A sweeper's inner brush arm is a box with two 4 mm side plates, 26 mm apart, and it swings on a 16 mm pin. A bronze bush, 20 mm outside and 34 mm long, runs through both plates, and the part wanted here backs the bush between them. Kerbs push the brush sideways with 1,500 N, 310 mm ahead of the pin and 165 mm below it; the plates end in a 20 mm radius about the pin's axis, two 4 mm webs of the box run up to the part, and 400 a year are needed.

The sideways push acts √(310² + 165²) = 351 mm from the pin's axis, and tries to tilt the bush with 1,500 N × 0.351 m = 527 N m. If only the two side plates held it, 30 mm apart between their middles, each would take 17.6 kN on 20 × 4 mm, which is 220 MPa. Backed along its full length, the bush presses with at most 6 × 527,000 / (20 × 34²) = 137 MPa.

So the boss is a plain sleeve that fills the 26 mm between the plates. It is sawn from 28 mm S235 round bar, which welds readily to the plates and webs. That leaves 4 mm of wall round the 20 mm bore, and 6 mm of plate outside it for the weld.

Welding would pull a finished bore out of line. The boss therefore goes in solid, and is drilled and reamed together with both plates afterwards.

CAD program (CadQuery, mm):

```python
"""Inner boss."""

import cadquery as cq

EAR_T = 4
LINK_W = 34
INNER_PIN, INNER_BOSS = 16, 28

INNER_ROOM = (EAR_T - LINK_W / 2, LINK_W / 2 - EAR_T)  # between the cheeks

boss = (
    cq.Workplane("XY", origin=(0, 0, INNER_ROOM[0]))
    .circle(INNER_BOSS / 2)
    .circle((INNER_PIN + 4) / 2)
    .extrude(INNER_ROOM[1] - INNER_ROOM[0])
)

result = boss
```
